A linear actuator raises a robot's mast from inside its column. This part is the floor that the actuator's foot stands on.

Datum: the actuator's vertical axis, x to the right, y forward, z from the seat's underside.
- Below it stand the upper edge of a 3 mm panel, at y 33.3 to 36.4, and a vertical rib 4.8 thick at x 0, from that panel back to y -14.7.
- On top stand two clevis ears, each 4.8 thick and 34 long, centred at x ±13.4, y 0.
- The actuator presses down with up to 3.6 kN, shared by the ears.
- The moving mast passes on both sides, with inner faces at x ±79, and behind, at y -28.
- Rain and wash water run down the column.
- 12 a year.

The ears don't stand over the rib: each sits 11 mm to one side of it. The seat has to carry that step, so it is a thick flat plate.

Half the load is 1.8 kN, and over 11 mm it makes 20 N m. A plate 9.53 thick and 54 deep has a section modulus of about 820 mm³, so the stress is only 24 MPa. The thickness also gives the ears' welds a stiff base that stays flat.

The plate is 146 wide, which leaves 6 mm to the mast on each side. It runs from the panel's front face back to y -18, just past the ears' ends and 10 mm short of the mast behind.

It is laser-cut from 304, then welded to panel, rib and ears, and the weldment is pickled and passivated. There are no holes, since everything on it is welded.

The model, in FreeCAD:

```python
"""Lift seat."""

import FreeCAD as App
import Part
from FreeCAD import Vector

T_FRAME = 3.04
T_FOOT = 9.53
MAST_REAR = -594
MAST_D = 50.8
MAST_Y = MAST_REAR + MAST_D / 2
SHOE_T = 7
SHOE_PLAY = 0.5
GUIDE_HALF = MAST_D / 2 + SHOE_T + SHOE_PLAY
PANEL_Y = MAST_Y + GUIDE_HALF + 2 * T_FRAME
LIFT_Y = -566

seat = Part.makeBox(146, PANEL_Y - LIFT_Y + 18, T_FOOT, Vector(-73, -18, 0))
corners = [e for e in seat.Edges if abs(e.CenterOfMass.z - T_FOOT / 2) < 1e-3]
seat = seat.makeFillet(3, corners)

result = seat
Part.show(result)
```
